A drone's electronics body is an open tray, closed by a flat deck plate, and this seal keeps rain out of the joint. The body's rim is a flat land 3.7 mm wide. Its outer edge runs through (±40.2, −128.7), (±40.2, 140.9) and (±27.8, 172.2) mm, x across and y aft, with corner radii of 8.7, 12.7 and 7.7 mm. Five rubber wire grommets interrupt the rim, with their tops level with it. With the deck screwed down, 1.35 mm remains between rim and plate. The deck comes off for repairs and must close again without fuss. We build 5,000 aircraft a year, one seal in each.

A soft seal is needed, because the deck is a thin plate and the rim changes from plastic to rubber at each grommet. Foam follows both at little force. I take a 2 mm sheet: closed to 1.35 mm it is squeezed by a third.

One closed ring, die-cut, has no joint to leak and runs straight over the grommets. It is 3.4 mm wide on the 3.7 mm land, set back 0.1 mm from the outer edge and about 0.2 mm from the inner one, so it neither shows outside nor hangs into the body. It is stuck to the rim, so it stays put when the deck is lifted.

CAD program (CadQuery, mm):

```python
"""Gasket."""

import cadquery as cq

WAIST = 40.5
TAIL, TAIL_Y, TAPER_Y = 28, 172.5, 141
BODY_INSET = 3
BODY_FRONT = -126
RIM = 2.7
GASKET = 2
GASKET_EDGE = RIM - 0.1
GASKET_WIDTH = 3.4


def symmetric(half):
    return half + [(-x, y, radius) for x, y, radius in reversed(half)]


def prism(corners, height):
    """A solid standing on a closed outline through corners (x, y, radius)."""
    body = cq.Workplane("XY").polyline([corner[:2] for corner in corners]).close().extrude(height)
    for x, y, radius in corners:
        if radius:
            corner = cq.selectors.NearestToPointSelector((x, y, height / 2))
            body = body.edges("|Z").edges(corner).fillet(radius)
    return body


def body_corners(grow):
    """The foot of the main body's wall, grown outward."""
    half, bend = WAIST - BODY_INSET + grow, (grow - BODY_INSET) * 0.2
    return symmetric([(half, BODY_FRONT - grow, 6 + grow), (half, TAPER_Y + bend, 10 + grow), (TAIL + 3.4 * bend, TAIL_Y - BODY_INSET + grow, 5 + grow)])


gasket = prism(body_corners(GASKET_EDGE), GASKET).cut(
    prism(body_corners(GASKET_EDGE - GASKET_WIDTH), GASKET)
)

result = gasket
```
